Operators change the auger of a grain stirrer in the store, with hand tools. This part joins the auger to the gearbox shaft and stays on the shaft.

- Gearbox shaft: 30 k6 x 60 mm, pointing down, with a key 8 x 7 mm and an M10 thread in its end.
- On the end screw sits a washer 37 mm across and 10 mm thick, which pulls this part up against the shaft's shoulder with 27 kN. A hard deflector disc, 2 mm thick, lies between the shoulder and this part, so the shaft ends 2 mm short of the washer.
- Auger journal: 37.92 mm across and 72 mm long above a 42 mm collar. It is hollow: its 24 mm bore, open at the top, takes the end screw's head and lock washer, which are up to 16.6 mm across and stand 12.5 mm below the washer. The collar must seat. An M10 bolt crosses the journal 34 mm above the collar.
- A short screw flight, 90 mm across, is to be welded round the outside to carry the grain on.
- Torque 41 Nm, 100 Nm at the start, in both senses. Pull 800 N. Bending up to 155 Nm, turning with each revolution.
- Room: within 90 mm across. Grain all round.
- 200 a year.

Shaft and journal must run in line, so both bores belong in one solid piece. I turn it from S355, 52 mm across, which takes the flight's weld without preheating.

The upper 60 mm has a 30 mm bore with a broached keyway. Below it the socket is 38 mm across and 84 mm deep. That holds the 10 mm washer, the 72 mm journal and 2 mm of air, so the collar always seats on the mouth before the journal can touch the washer. The step between the bores is the washer's seat.

The journal has 0.08 mm of play, so it slides in by hand, and its 72 mm of length takes the bending.

A 10.5 mm hole crosses the socket 34 mm above the mouth. Flats 46 mm apart and 24 mm high give the bolt's head and nut a square seat.

Welding the flight on pulls the bores out of true, so both are ground afterwards. The outside is painted against damp.

CAD program (FreeCAD, mm):

```python
"""Coupling sleeve. The coupling: keyed bore 30 H7 above, the auger's socket below. Its mouth is z = 0."""

import FreeCAD as App
import Part
from FreeCAD import Vector

SHAFT_D = 30  # DIN 748 shaft end 30 k6 x 60, DIN 6885 key 8 x 7, DIN 332 end thread M10; 155 Nm bend it to 59 MPa
SHAFT_L = 60
KEY_W = 8
KEYWAY_RISE = 3.3
KEYWAY_TOP = SHAFT_D / 2 + KEYWAY_RISE
SLEEVE_D = 52
SLEEVE_AF = 46
SLEEVE_FLAT = 24
SOCKET_D = 38
END_WASHER = (37, 10.5, 10)
JOURNAL_L = 72
SLEEVE_L = SHAFT_L + END_WASHER[2] + 2 + JOURNAL_L
CROSS_D = 10.5
CROSS_AT = 34  # above the sleeve's mouth
LEAD_IN = 1


def outline(points):
    """A closed polygon on the XZ plane, to extrude or revolve."""
    corners = [Vector(x, 0, z) for x, z in points]
    return Part.Face(Part.makePolygon(corners + corners[:1]))


step, c = SLEEVE_L - SHAFT_L, LEAD_IN
bore = [(SHAFT_D / 2 + c, SLEEVE_L), (SHAFT_D / 2, SLEEVE_L - c), (SHAFT_D / 2, step), (SOCKET_D / 2, step), (SOCKET_D / 2, c), (SOCKET_D / 2 + c, 0)]
skin = [(SLEEVE_D / 2 - c, 0), (SLEEVE_D / 2, c), (SLEEVE_D / 2, SLEEVE_L - c), (SLEEVE_D / 2 - c, SLEEVE_L)]
sleeve = outline(bore + skin).revolve(Vector(0, 0, 0), Vector(0, 0, 1), 360)

keyway = Part.makeBox(KEYWAY_TOP, KEY_W, SLEEVE_L, Vector(0, -KEY_W / 2, 0))
sleeve = sleeve.cut(keyway)

cross = Part.makeCylinder(CROSS_D / 2, 2 * SLEEVE_D, Vector(0, -SLEEVE_D, CROSS_AT), Vector(0, 1, 0))
sleeve = sleeve.cut(cross)

for y in (-SLEEVE_AF / 2 - 10, SLEEVE_AF / 2):
    flat = Part.makeBox(SLEEVE_D, 10, SLEEVE_FLAT, Vector(-SLEEVE_D / 2, y, CROSS_AT - SLEEVE_FLAT / 2))
    sleeve = sleeve.cut(flat)

result = sleeve.removeSplitter()
Part.show(result)
```
